Design the outer, gripped part of a small control knob. It goes over a coloured core that turns a potentiometer, and the user must see the core's colour and which way the knob points. All heights are measured down from the knob's top.

The core is 8.26 mm across at the top and grows 0.03 mm per mm downwards. Six even keys on it, about 1.15 mm wide and reaching 4.67 mm radius, begin 6.2 mm down and continue below. In its top face a slot 1.3 mm wide and 1.3 mm deep runs from 1.95 mm radius out to the rim, midway between two keys.

The label's surface is 8.3 mm down. Its 10.8 mm hole should be hidden, and its scale, which starts at 6.25 mm radius, should not. Fingers twist with up to 0.2 N·m and push with 30 N. Each tester has two knobs, so we need 20,000 a year.

The sleeve is open at the top, so the core's end shows as a coloured disc. A bar 1.2 mm wide drops into the core's slot and reads as a black pointer against it. That saves printing.

It is moulded in black ABS, without undercuts. The bore tapers with the core and is 0.06 mm tighter, so it slides on easily and grips only at the end. Six keyways, 1.3 mm high, seat on the core's keys and carry the twist: 0.2 N·m gives 45 N on 3.6 mm² of flank, or 13 MPa.

The sleeve is 7.5 mm high, which leaves 0.8 mm over the label. Its base, 11.6 mm across, covers the hole and stays inside the scale. It narrows to 10.6 mm at the top. Sixteen flutes, 0.2 mm deep, give grip and leave about 1 mm of wall at the top. They stop 1.5 mm above the base, where the keyways need the material.

The model, in FreeCAD:

```python
"""Knob sleeve, base on z = 0, heights upward to the knob's top at z = 7.5."""

from math import atan, degrees, radians, tan
import FreeCAD as App
import Part
from FreeCAD import Vector

HALF, OVERALL_HEIGHT = 15, 38  # depth of each shell, height over the knobs
RIB_DRAFT = 0.6
PLAY = 0.1
RECESS_DEPTH = 0.8
FACE_Z = 2 * HALF - RECESS_DEPTH
KNOB_D, KNOB_TOP_D, CORE_D, KNOB_GAP = 11.6, 10.6, 8.2, 0.8
FLUTES, FLUTE_R, FLUTE_DEPTH, SKIRT_H = 16, 1.2, 0.2, 1.5
POINTER_W, POINTER_R, POINTER_H = 1.2, 2, 1.3
CORE_TAPER = 0.015
KEYS, KEY_W, KEY_R, KEY_H = 6, 1.2, 4.7, 1.3  # carry the torque from sleeve to core
LABEL = (51.4, 39.2, 0.5)
KNOB_Z = FACE_Z + LABEL[2] + KNOB_GAP
KNOB_H = OVERALL_HEIGHT - KNOB_Z
Z_AXIS = Vector(0, 0, 1)


def key_section(z):
    x = KEY_R - KEY_W / 2
    h = (KEY_W + PLAY) / 2 - z * tan(radians(RIB_DRAFT))
    return Part.makePolygon([
        Vector(x - h, -h, z),
        Vector(x + h, -h, z),
        Vector(x + h, h, z),
        Vector(x - h, h, z),
        Vector(x - h, -h, z),
    ])


key = Part.makeLoft([key_section(0), key_section(KEY_H)], True, True)
keys = [key.rotated(Vector(), Z_AXIS, i * 360 / KEYS) for i in range(KEYS)]

lean = degrees(atan((KNOB_D - KNOB_TOP_D) / 2 / KNOB_H))
flute = Part.makeCylinder(FLUTE_R, KNOB_H - SKIRT_H + 1, Vector(0, 0, SKIRT_H - KNOB_H))
flute = flute.rotated(Vector(), Vector(0, 1, 0), -lean)
flute = flute.translated(Vector(KNOB_TOP_D / 2 + FLUTE_R - FLUTE_DEPTH, 0, KNOB_H))
flutes = [
    flute.rotated(Vector(), Z_AXIS, 180 / FLUTES + i * 360 / FLUTES)
    for i in range(FLUTES)
]

pointer = Part.makeBox(
    POINTER_W,
    CORE_D / 2 - POINTER_R + 0.3,
    POINTER_H,
    Vector(-POINTER_W / 2, POINTER_R, KNOB_H - POINTER_H),
)

profile = Part.makePolygon([
    Vector(CORE_D / 2 + CORE_TAPER * KNOB_H, 0, 0),
    Vector(KNOB_D / 2, 0, 0),
    Vector(KNOB_TOP_D / 2, 0, KNOB_H),
    Vector(CORE_D / 2, 0, KNOB_H),
    Vector(CORE_D / 2 + CORE_TAPER * KNOB_H, 0, 0),
])
sleeve = Part.Face(profile).revolve(Vector(), Z_AXIS, 360)

result = sleeve.cut(flutes).cut(keys).fuse(pointer).removeSplitter()
Part.show(result)
```
